The pinion turns a crusher's head through a slewing ring. The ring has 78 external teeth, module 5, 20 degrees, no profile shift. Its axis is 229 mm from the motor's.

The motor shaft has a spline ISO 14, 6 x 26 x 32, and an M8 thread in its end. Measure from the shaft's shoulder toward the end: the shaft is 37 mm long, the ring's teeth reach from 3 to 57, and a guard's lid begins at 51. A 40 mm washer, 4 thick, and a hexagon screw hold the pinion against the shoulder.

The motor gives at most 357 Nm and turns at about 62 rpm, in both directions, with shocks. The shaft allows 20 kN of radial load. The gear is greased by hand and gets dusty. 200 a year.

The centre distance settles the tooth count. With 13 teeth the standard distance is 227.5 mm; a profile shift of 0.3 module adds the missing 1.5. The same shift avoids undercut, which 13 teeth would otherwise have. The ratio is 6.

At 32.5 mm radius, 357 Nm gives 11 kN at the teeth and 11.7 kN on the shaft, within its 20. Over 42 mm of shared face that is 52 MPa before the form factor, and roughly 160 MPa with it. Shocks and dust call for a hard skin on a tough core, so I use 16MnCr5: turned, hobbed, broached, case-hardened, with the bore ground. The tooth roots are rounded to 2 mm.

The pinion is 45 mm wide. A recess, 42 mm across and 7 deep, takes the washer and keeps the screw head clear of the lid. The shaft ends 1 mm short of the recess floor, so the washer clamps the pinion and not the shaft.

The model, in CadQuery:

```python
"""Pinion. Z = 0 is the recessed face, at the shaft's end; z rises to the face on the shaft's shoulder, at 45."""

from math import acos, cos, degrees, pi, radians, sin, tan
import cadquery as cq

MODULE = 5
PINION_TEETH, PINION_SHIFT, BACKLASH, ROOT_R = 13, 0.3, 0.3, 2
SPLINES = 6
SHAFT_D = 26
SPLINE_D = 32
SPLINE_W = 6
SPLINE_SLOT = SPLINE_W + 0.05
PINION_W = 45
PINION_SINK = 7
PINION_SINK_D = 42


def polar(r, angle):
    return r * cos(radians(angle)), r * sin(radians(angle))


def gear(teeth, shift, first=0):
    """The outline of an involute spur gear with a tooth at the angle first."""
    pressure, pitch_r = radians(20), MODULE * teeth / 2
    base, tip, root = pitch_r * cos(pressure), pitch_r + MODULE * (1 + shift), pitch_r - MODULE * (1.25 - shift)
    involute = lambda r: tan(acos(base / r)) - acos(base / r)
    thickness = MODULE * (pi / 2 + 2 * shift * tan(pressure)) - BACKLASH
    half = lambda r: degrees(thickness / 2 / pitch_r + involute(pitch_r) - involute(max(r, base)))
    start = max(base, root)
    radii = [start + (tip - start) * (k / 5) ** 1.5 for k in range(6)]
    outline = cq.Workplane("XY").moveTo(*polar(root, first - half(root)))
    for k in range(teeth):
        at, step = first + 360 / teeth * k, 360 / teeth
        if root < base:
            outline = outline.lineTo(*polar(base, at - half(base)))
        outline = (
            outline.spline([polar(r, at - half(r)) for r in radii[1:]], includeCurrent=True)
            .threePointArc(polar(tip, at), polar(tip, at + half(tip)))
            .spline([polar(r, at + half(r)) for r in radii[-2::-1]], includeCurrent=True)
        )
        if root < base:
            outline = outline.lineTo(*polar(root, at + half(root)))
        outline = outline.threePointArc(polar(root, at + step / 2), polar(root, at + step - half(root)))
    return outline.close()


pinion = (
    gear(PINION_TEETH, PINION_SHIFT)
    .extrude(PINION_W)
    .edges("|Z")
    .sort(lambda e: e.Center().Length)[:2 * PINION_TEETH]
    .fillet(ROOT_R)
)
bore = cq.Workplane("XY").circle(SHAFT_D / 2).extrude(PINION_W)
sink = cq.Workplane("XY").circle(PINION_SINK_D / 2).extrude(PINION_SINK)
slots = cq.Sketch().parray(SPLINE_D / 4, 0, 360, SPLINES).rect(SPLINE_D / 2, SPLINE_SLOT).reset().clean()
splines = cq.Workplane("XY").placeSketch(slots).extrude(PINION_W)

result = pinion.cut(bore).cut(sink).cut(splines)
```
